Right side wall of a panel saw's welded cabinet, indoors, 300 a year. Positions are (y, z) in mm from the floor under the blade.

Welded to: floor plate z 91; front wall y −387; rear wall y 566; deck z 622, up to y −305; outside, spine wall y −195; inside, table lugs at y 245/505, z 765.

Above the deck, leave no room for a finger, but clear: beam, 45° from (−290, 640) to (−232, 698), then upright; carriage parts, z 722 to y −201, z 727 to y −193, then 45° to (−70, 850), then flatter through (−50, 858) to the carriage's edge at (−8, 867); table, from y 5 z 858, from y 222 z 815; bolt tip (160, 838).

Inside: trunnion carrying 75 kg, three M10 bolts at radius 192 about (0, 870), at −115.5°, −75.5°, −35.5°; grease nipple (43, 705).

Outside: 40 kg switch box, four M8, y −45/465, z 215/615.

Tool access: 18 mm pin heads at (420, 300), (80, 365).

Cables: row 370 wide at (188, 130), its strip on M5 at ±120, ±21; one 9 mm cable at (−292, 131).

Everything this wall does lies in one plane, so it is a single laser-cut plate of S235 that welds to its neighbours. I make it 6 mm thick: the trunnion's load is small, but the M8 and M5 screws can then be tapped straight into the plate, without nuts behind it.

The top edge follows beam, carriage and table in steps and 45° slopes, mostly 6 to 8 mm away from them. That keeps fingers out along most of the edge and still clears the moving carriage, by 4 mm at the closest, near (−60, 850). Under the carriage's edge a level top at z 850 would fail: from y −50 to −8 the gap would grow from 8 to 17 mm, which admits a finger. So the top edge there rises from (−50, 850) to (−8, 859), runs level to y −2 and drops back to z 850, which leaves 7 to 8 mm. A notch from y 152 to 178 lets the bolt tip through.

The trunnion bolts get 11 mm holes, which leave some room to line up the saw unit. A 16 mm hole admits the grease gun, and two of 26 mm admit a key to the pins. The cable row passes through one slot of 372 x 22 mm with round corners, and the single cable through a 16 mm hole that takes a grommet.

The part in build123d (millimetres):

```python
"""Right wall."""

from functools import cache
from math import cos, radians, sin
from build123d import *

def polar(r, angle):
    return r * cos(radians(angle)), r * sin(radians(angle))


def grid(us, vs):
    return [(u, v) for u in us for v in vs]


def both(half, middle=0):
    return middle - half, middle + half


TABLE_H = 870
FRONT_Y = -390
SPINE_Y = -195
BASE_Z, DECK_Z = 88, 630
SKIN_T, WALL, FLOOR_T, DECK_T, SIDE_T = 3, 4, 3, 8, 6
FLOOR_Z, WALL_Z = BASE_Z + FLOOR_T, DECK_Z - DECK_T
CAB_Y = 570
CAB_Z = 809
PEAK_Z = 850
WALL_GAP, WALL_STEP_Z, WALL_PEAK_Y = 6, 715, (-60, 214)  # the side walls follow beam, carriage and table too closely for a finger
CREST_Y, CREST_Z = (-50, -8, -2), 859  # the top rises with the underside of the carriage's edge, and drops before the table
EDGE_BOLT_Z = TABLE_H - 32
OUTFEED_BOLTS = (170, 295)
NECK_Y = (-365, -232)
TRUNNION_R = 170
TRUNNION_MID = 14.5
TRUNNION_BOLT_R, TRUNNION_HOLES = 192, (-40, 0, 40)
TRUNNION_BOLTS = [polar(TRUNNION_BOLT_R, TRUNNION_MID + a - 90) for a in TRUNNION_HOLES]
JACK_PIVOT = (420, 300)
JACK_PIN = (80, -505)
RIP_TABLE_BOLTS = (160, 330, 460)
BOX_Y = 210
BOX_Z = 380
GEAR_W = 550
GEAR_H = 440
GEAR_V = 35
BOX_SCREWS = grid(both(GEAR_W / 2 - 20), both(GEAR_H / 2 - 20, GEAR_V))
SPINE_HOLE = ((FRONT_Y + SPINE_Y) / 2, FLOOR_Z + 40)
DIN_U = -22
TERMINALS = 60
TERMINAL_PITCH = 6.2
ENTRY_V = -250
ENTRY_SCREWS = grid(both(120), both(21))
CUT = Mode.SUBTRACT


def outline(points, mode=Mode.ADD):
    """Sketch: a polygon through (u, v) or (u, v, corner radius)."""
    with BuildSketch() as sketch:
        Polygon(*[p[:2] for p in points], align=None)
        for u, v, r in (p for p in points if len(p) == 3):
            fillet(sketch.vertices().sort_by_distance((u, v, 0))[0], r)
    add(sketch.sketch, mode=mode)


def frame(u0, u1, v0, v1, r=0, mode=Mode.ADD):
    """Sketch: a rectangle between its sides."""
    with Locations(((u0 + u1) / 2, (v0 + v1) / 2)):
        if r:
            RectangleRounded(u1 - u0, v1 - v0, r, mode=mode)
        else:
            Rectangle(u1 - u0, v1 - v0, mode=mode)


def discs(points, d, mode=Mode.ADD):
    with Locations(*points):
        Circle(d / 2, mode=mode)


def holes(points, d):
    discs(points, d, CUT)


def cable_passage(u=0, v=0, mode=CUT):
    """Sketch: the slot from the switch box into the cabinet."""
    frame(*both(TERMINALS * TERMINAL_PITCH / 2, u + DIN_U), *both(11, v + ENTRY_V), 10, mode)


def side_wall():
    """Sketch (y, z): a cabinet wall; its top rises at 45 degrees along the beam and again along the carriage."""
    neck, (front, back) = NECK_Y[1] + WALL_GAP, WALL_PEAK_Y
    foot, crest, drop = CREST_Y
    outline([(FRONT_Y + SKIN_T, FLOOR_Z), (CAB_Y - WALL, FLOOR_Z), (CAB_Y - WALL, CAB_Z), (back, CAB_Z, 5), (back, PEAK_Z, 5),
             (drop, PEAK_Z, 2), (drop, CREST_Z, 2), (crest, CREST_Z), (foot, PEAK_Z), (front, PEAK_Z, 5),
             (front + WALL_STEP_Z - PEAK_Z, WALL_STEP_Z, 5), (neck, WALL_STEP_Z, 5), (neck, WALL_Z + 72, 5), (neck - 72, WALL_Z), (FRONT_Y + SKIN_T, WALL_Z)])
    with Locations((0, TABLE_H)):
        holes(TRUNNION_BOLTS, 11)
        holes([polar(TRUNNION_R, TRUNNION_MID - 90)], 16)  # for the grease gun
    frame(RIP_TABLE_BOLTS[0] - 8, OUTFEED_BOLTS[0] + 8, EDGE_BOLT_Z - 10, TABLE_H, 5, CUT)  # clears the tips of the bolts in the table's rim


@cache
def make_right_wall():
    with BuildPart() as p:
        with BuildSketch():
            side_wall()
            holes([(BOX_Y + u, BOX_Z + v) for u, v in BOX_SCREWS], 8)
            holes([JACK_PIVOT, (JACK_PIN[0], TABLE_H + JACK_PIN[1])], 26)  # to reach the pins of the tilt jack
            cable_passage(BOX_Y, BOX_Z)
            holes([(BOX_Y + DIN_U + u, BOX_Z + ENTRY_V + v) for u, v in ENTRY_SCREWS], 5)
            holes([SPINE_HOLE], 16)
        extrude(amount=SIDE_T)
    return p.part


result = make_right_wall()
```
